The head of a bench-top wire bonder is closed by two doors that meet along a seam in the roof. Two round openings lie on that seam, and a post on the frame fills each of them.

Heights are from the frame's top face, on the post's axis.

- The frame's face is 16 mm wide and has an M5 threaded hole, 11 mm deep, on the axis.
- The doors' roof is 3 mm thick, with its outer face at 19 mm. The opening is 21.5 mm across, half of it in each door.
- The post ends flush with the roof. The doors swing away to either side, so it may not reach over them.
- The operator sees the top: no screw may show there, and the colour matches the grey doors.
- The room is clean and dry; surfaces are wiped with alcohol.
- Two per machine, 400 a year.

The post has to fill a round hole neatly and carries no working load, so it is a plain cylinder turned from 6061 aluminium bar and painted grey like the doors.

- **Diameter 20 mm.** In the 21.5 mm opening this leaves 0.75 mm all round, so the doors can part without rubbing. The post overhangs the 16 mm frame face by 2 mm on each side, which does no harm.
- **Height 19 mm.** This brings the top level with the roof. Its edge is rounded by 1 mm.
- **Blind M5 thread from below, 10 mm deep.** A headless screw in the frame's hole holds the post, which is simply turned down onto its seat. The core hole and its drill point end 13.7 mm up, so 5.3 mm of solid metal remains and the visible face stays unbroken.

The part in CadQuery (millimetres):

```python
"""Top post."""

import cadquery as cq

PITCH = {5: 0.8}  # coarse
DRILL_POINT = 0.3  # of its diameter, at 118 degrees
SWELL_TOP = 521
POST_D = 20
FRAME_TOP = 502


def tapped(d, depth):
    """Blind threads; the core hole runs on for three pitches."""
    core = d - PITCH[d]
    end = depth + 3 * PITCH[d]
    return (
        cq.Workplane("XZ")
        .polyline([
            (0, 0),
            (d / 2, 0),
            (d / 2, depth),
            (core / 2, depth),
            (core / 2, end),
            (0, end + DRILL_POINT * core),
        ])
        .close()
        .revolve(360, (0, 0), (0, 1))
    )


def make_top_post():
    return (
        cq.Workplane("XY")
        .circle(POST_D / 2)
        .extrude(SWELL_TOP - FRAME_TOP)
        .faces(">Z")
        .edges()
        .fillet(1)
        .cut(tapped(5, 10))
    )


result = make_top_post()
```
